We need a tyre for the corner wheels of a 25 kg pipe crawler that carries up to 5 kg more and runs in wet, silted pipes of 250 mm bore and larger. It surrounds an aluminium hub 92 mm in diameter and 32 mm wide, whose inner face runs 63 mm from the crawler's centre plane; the next axle is 126 mm away and carries a 100 mm wheel, and the hull's underside lies 38 mm below the axles. One wheel may have to pass 22 N m. Yearly need: 800.

Grip in silt and a joint that cannot creep are the main demands. Natural rubber is moulded straight onto the hub and bonded. 22 N m at the hub's radius is 478 N over 9,250 mm² of bond, or 0.05 MPa.

The diameter is 130 mm. That leaves 27 mm under the hull and 11 mm to the neighbouring wheel.

A pipe's wall rises towards the outside of the wheel. The tread is therefore full height over its inner 7 mm only, then curves down by 8 mm to the outer edge. In a 250 mm pipe the wall rises 22 mm over the width of that curve, so there the tyre runs on its outer edge alone, where the ribs are 8 mm wide; from about 350 mm bore the curve itself bears.

Twenty-four slots, 7 mm wide and open to the outside, leave ribs about 10 mm wide that bite, while silt can escape sideways. A closed band 6 mm wide joins the ribs at the inner edge, and at least 6.5 mm of rubber stays over the hub.

The model, in build123d:

```python
"""Ribbed tyre."""

from build123d import *

WHEEL_IN = 63
WHEEL_OUT = 95
RIBBED_HUB_R, RIBBED_R, RIBS = 46, 65, 24


class Arc(tuple):
    """(u, v, radius): a profile goes on to this point along an arc."""


def cut_corners(corners):
    points = []
    for before, p, after in zip([corners[-1], *corners], corners, [*corners[1:], corners[0]]):
        if len(p) > 2 and not isinstance(p, Arc):
            points += [tuple(Vector(p[:2]) + (Vector(q[:2]) - Vector(p[:2])).normalized() * p[2])[:2] for q in (before, after)]
        else:
            points.append(p)
    return points


def link(a, b, width):
    """A bar with round ends from a to b."""
    with BuildSketch() as sketch:
        SlotCenterPoint(((a[0] + b[0]) / 2, (a[1] + b[1]) / 2), b, width)
    return sketch.sketch


def across(axis, level):
    """The sketch plane square to an axis: (y, z) on X, (x, z) on Y, (x, y) on Z."""
    return {"X": Plane.YZ.offset(level), "Y": Plane.XZ.offset(-level), "Z": Plane.XY.offset(level)}[axis]


def pad(shape, axis, start, end, mode=Mode.ADD):
    extrude(across(axis, min(start, end)) * shape, abs(end - start), dir=[axis == a for a in "XYZ"], mode=mode)


def pocket(shape, axis, start, end):
    pad(shape, axis, start, end, Mode.SUBTRACT)


def round_body(profile, arc=360):
    """A profile (r, z) turned about z; a third number chamfers that corner."""
    points = cut_corners(profile)
    with BuildPart() as body:
        with BuildSketch(Plane.XZ):
            with BuildLine():
                for a, b in zip(points, [*points[1:], points[0]]):
                    RadiusArc(a[:2], b[:2], b[2]) if isinstance(b, Arc) else Line(a[:2], b[:2])
            make_face()
        revolve(axis=Axis.Z, revolution_arc=arc)
    return body.part


def turned(profile, places=(Location(),), mode=Mode.ADD):
    body = round_body(profile)
    add([at * body for at in places], mode=mode)


with BuildPart() as tyre:
    turned([(RIBBED_HUB_R, WHEEL_IN), (RIBBED_R, WHEEL_IN), (RIBBED_R, WHEEL_IN + 7), Arc((RIBBED_R - 8, WHEEL_OUT, -50)), (RIBBED_HUB_R, WHEEL_OUT)])
    gap = link((RIBBED_R - 9, 0), (RIBBED_R + 5, 0), 7)
    pocket(Sketch([(Rot(0, 0, k * 360 / RIBS) * gap).face() for k in range(RIBS)]), "Z", WHEEL_IN + 6, WHEEL_OUT)

result = tyre.part
```
